Design the link that carries 63 A from the end of a fuse's core to its end fitting, and helps to centre the core.

Distances run outward from the flat end of the core's terminal, which is 38 mm across and has a 12 mm hole. The end fitting has a six-sided socket, 34.0 mm across flats with 3 mm corners, from 31.55 to 43.55 mm. The joint is made from the socket's open end, with tongs. The distance between core and fitting varies a little from one fuse to the next, and the part has to allow for it.

At one end of the fuse a striker, 18.5 mm across its corners, sits on the axis and comes down almost to the terminal, with a wire through the hole. Sand must flow past everything. The part sits near 200 °C at its base. Make it for 40,000 a year.

A U meets all of this. Its base is welded to the terminal, and its two legs run up opposite flats of the socket. They can slide before they are brazed, which takes up the differences in length, and their ends are level with the socket's mouth, where tongs reach them.

Copper strip, 16 × 0.8 mm, gives two legs with 25.6 mm² together, or 2.5 A/mm². A socket flat is 16.2 mm wide between its corners, so 16 mm is as wide as a leg can be. Outside, the legs are 34 mm apart. Between them 32.4 mm is free for the striker, and the open sides let sand through.

At 40,000 a year a progressive die pays. The base has a 12 mm hole for the wire, 9 mm clear of the bends, so it stays round. The bends have a 1 mm inside radius.

The part in build123d (millimetres):

```python
"""Strap. A U whose base lies on the collar. Its legs slide in the inner cap's socket, which takes up all lengths."""

from build123d import *

BODY_L, UNDERSIZE = 537, 0.5
CAP_T = 1.2
SOCKET_H = 12
CORE_L = 470
CORE_BORE = 12
COLLAR_T = 0.5
STRAP_W, STRAP_T, STRAP_R, STRAP_BASE = 16, 0.8, 1, 34
SHOULDER = (BODY_L - UNDERSIZE) / 2
INNER_TOP = SHOULDER - CAP_T
COLLAR_TOP = CORE_L / 2 + COLLAR_T
STRAP_H = INNER_TOP + SOCKET_H - COLLAR_TOP

leg, base = (STRAP_BASE - STRAP_T) / 2, STRAP_T / 2
with BuildPart() as strap:
    with BuildSketch(Plane.YZ):
        with BuildLine():
            FilletPolyline((-leg, STRAP_H), (-leg, base), (leg, base), (leg, STRAP_H), radius=STRAP_R + STRAP_T / 2)
        trace(line_width=STRAP_T)
    extrude(amount=STRAP_W / 2, both=True)
    Hole(CORE_BORE / 2)

result = strap.part
```
